- A 41 kg humanoid robot hangs from this part on a workshop hoist, and people grab it to steady the robot.
- Strap: 50 mm wide, round the middle.
- Datum: waist axis and waist face; x forward, z up.
- It fastens to two upright frame plates with outer faces at y = ±52. Each has M4 threads at x = −86, z = 178 and 222.
- The back cover's neck opening is 136 mm wide there and starts at z = 240; the part must rise out through it.
- The strap must pull behind the head, about 135 mm behind the waist axis and above z = 270.
- Load: 1.7 kN straight up at the middle.
- Indoor use, bare hands, visible. 300 a year.

The pull acts 50 mm behind the screws, so bending decides this part. A single bent tube gives legs, arms and grip without a weld. I take 12 × 2 mm, whose section modulus is 136 mm³. Half the load bends each leg with 850 × 50 = 42.5 N m, or 312 MPa. The crossbar, 116 mm between leg centres, sees up to 362 MPa if its ends give no support. Mild steel would yield, so the tube is 42CrMo4, hardened and tempered after bending.

All bends have a 20 mm radius. They leave 76 mm of straight bar for the 50 mm strap. The legs lie flat against the frame plates and measure 128 mm over their outsides, which clears the 136 mm opening.

Two M4 screws pass through each leg from the side. They stand 44 mm apart, so each carries about 1.06 kN, or 120 MPa in shear. Their holes lie near the neutral axis of the backward bending, so they cost it little strength. They are drilled while the steel is soft. Chrome plating gives a smooth grip, but it charges the hardened steel with hydrogen, which can crack it under load. So the tube must be baked at about 200 °C straight after plating, for at least 8 hours.

The part in build123d (millimetres):

```python
"""Handle."""

from build123d import *

CLEAR = {2: 2.4, 2.5: 2.9, 3: 3.4, 4: 4.5, 5: 5.5, 6: 6.6}
FRAME_Y = 46
PLATE_T = 6
HANDLE_D, HANDLE_WALL, HANDLE_R, HANDLE = 12, 2, 20, [(-86, 168), (-86, 248), (-136, 283)]
HANDLE_SCREWS = [178, 222]


def rod(d, start, end, d_end=None):
    way = Vector(end) - Vector(start)
    plane = Plane(start, z_dir=way)
    return Solid.make_cone(d / 2, d_end / 2, way.length, plane) if d_end else Solid.make_cylinder(d / 2, way.length, plane)


def facing(point, way, x_dir=None):
    """A place whose Z points along way."""
    return Plane(point, x_dir or ((0, 0, -1) if abs(way[0]) > 0.9 else (1, 0, 0)), way).location


def outer(x, y, z, side=1, x_dir=None):
    """A place at y = side * y whose Z points outward, away from the middle plane y = 0."""
    return facing((x, side * y, z), (0, side, 0), x_dir)


def handle_path():
    y = FRAME_Y + PLATE_T + HANDLE_D / 2
    return [*((x, y, z) for x, z in HANDLE), *((x, -y, z) for x, z in reversed(HANDLE))]


def handle_screw_places():
    return [outer(HANDLE[0][0], FRAME_Y + PLATE_T + HANDLE_D, z, k) for z in HANDLE_SCREWS for k in (1, -1)]


with BuildPart() as part:
    with BuildLine():
        FilletPolyline(*handle_path(), radius=HANDLE_R)
    with BuildSketch(Plane(handle_path()[0])):
        Circle(HANDLE_D / 2)
        Circle(HANDLE_D / 2 - HANDLE_WALL, mode=Mode.SUBTRACT)
    sweep()
    add([p * rod(CLEAR[4], (0, 0, 1), (0, 0, -HANDLE_D - 1)) for p in handle_screw_places()], mode=Mode.SUBTRACT)

result = part.part
```
